When a breaker opens a fault of up to 22 kA, a stack of plates beside the contacts must draw the arc in, split it and cool it.
- Datum: middle of the stack's open edge; x across, y into the stack.
- Contact arm: 6 mm thick, centred on x = 0. It swings through the stack across all plates, and its tip reaches y = 12.
- Cheeks: 1 mm vulcanised fibre, inner faces at x = -12.5 and 12.5, from y = 0 to 20.5. They carry the plates.
- Holes in the cheeks: 3.5 mm round, for each plate one at y = 10.25 on one side and two at y = 5 and 15.5 on the other. The sides swap from plate to plate.
- Pitch of the plates: 3.2 mm, eight to a pole.
- All plates must be alike. Three poles and 6,000 breakers make 144,000 a year.

Steel attracts an arc, so each plate surrounds the arm's path on three sides and pulls the arc toward the closed end of its notch. The notch is 13 mm wide at the mouth and narrows to 7.6 mm at its end, 14.5 mm in. The arm passes with at least 0.8 mm at each side and stops about 2.5 mm short of the end. Behind the notch 6 mm of steel remain to take up heat.

At 1.5 mm thick and 3.2 mm pitch, 1.7 mm of air lies between plates.

One tab on one edge and two on the other hold the plate. Holes of 3.5 mm placed in line at 3.2 mm pitch would run into each other. Turning every second plate over staggers them, and one shape serves all. The tabs are 3 mm wide to enter the holes; outside the cheek they are staked to 4.5 mm and cannot pull back.

At 144,000 a year the plates are blanked, then zinc plated against rust.

CAD program (build123d, mm):

```python
"""Arc plate. Its tabs are spread outside the cheeks. Every other plate lies upside down, so that they are staggered.
Here y runs from the breaker's middle: the stack's open edge, the brief's datum, lies at y = 22. The plate's mid-thickness is z = 0."""

from build123d import *

UP = (0, 0, 1)
DOWN = (0, 0, -1)
SIDES = (-1, 1)
CHUTE_Y0 = 22
CHUTE_Y1 = 42.5
CHUTE_X = 12.5
CHEEK_T = 1
CHUTE_Y = (CHUTE_Y0 + CHUTE_Y1) / 2
PLATE_T = 1.5
PLATE_TABS_Y = ((CHUTE_Y,), (CHUTE_Y - 5.25, CHUTE_Y + 5.25))
PLATE_TAB = 3
STAKE_W, STAKE_H = 4.5, 0.8
PLATE_NOTCH = [(3.8, 36.5, 2.5), (4.5, CHUTE_Y0 + 4, 2), (6.5, CHUTE_Y0, 1)]


def facing(origin, way, x_dir=None):
    return Plane(origin=origin, z_dir=way, x_dir=x_dir or ((0, 1, 0) if way[0] else (1, 0, 0)))


def outline(points):
    """A flat face through (x, y) or (x, y, corner radius)."""
    points = [tuple(p) for p in points]
    if sum(a[0] * b[1] - a[1] * b[0] for a, b in zip(points, points[1:] + points[:1])) < 0:
        points.reverse()
    with BuildSketch() as face:
        Polygon(*[p[:2] for p in points], align=None)
        for x, y, radius in (p for p in points if len(p) > 2 and p[2]):
            fillet(face.vertices().sort_by_distance((x, y, 0))[0], radius)
    return face.sketch


def oblong(x0, x1, y0, y1, r=0):
    return outline([(x0, y0, r), (x1, y0, r), (x1, y1, r), (x0, y1, r)])


def both_sides(half):
    """The corners of an outline that is symmetric about x = 0, from those of its right half."""
    return [*half, *((-p[0], *p[1:]) for p in reversed(half))]


def along_z(face, z0, z1, mode=Mode.ADD, draft=0):
    """Extrudes a face drawn in (x, y); with draft it narrows from z0 to z1."""
    face, way = Pos(0, 0, z0) * face.face(), UP if z1 > z0 else DOWN
    prism = extrude(face if face.normal_at().dot(Vector(way)) > 0 else -face, amount=abs(z1 - z0), mode=Mode.PRIVATE).solid()
    if draft:
        prism = prism.draft(prism.faces().sort_by(Axis.Z)[1:-1], facing((0, 0, z0), way), draft)
    add(prism, mode=mode)


def block(x0, x1, y0, y1, z0, z1, mode=Mode.ADD, draft=0, r=0):
    along_z(oblong(x0, x1, y0, y1, r), z0, z1, mode, draft)


staked = True

outside = CHUTE_X + CHEEK_T
width = STAKE_W if staked else PLATE_TAB
with BuildPart() as plate:
    along_z(outline(both_sides([*PLATE_NOTCH, (CHUTE_X, CHUTE_Y0, 0.8), (CHUTE_X, CHUTE_Y1, 0.8)])), -PLATE_T / 2, PLATE_T / 2)
    for s, tabs in zip(SIDES, PLATE_TABS_Y):
        for y in tabs:
            for x0, x1, w in ((CHUTE_X, outside, PLATE_TAB), (outside, outside + STAKE_W * STAKE_H / width, width)):
                block(s * x0, s * x1, y - w / 2, y + w / 2, -PLATE_T / 2, PLATE_T / 2)

result = plate.part
```
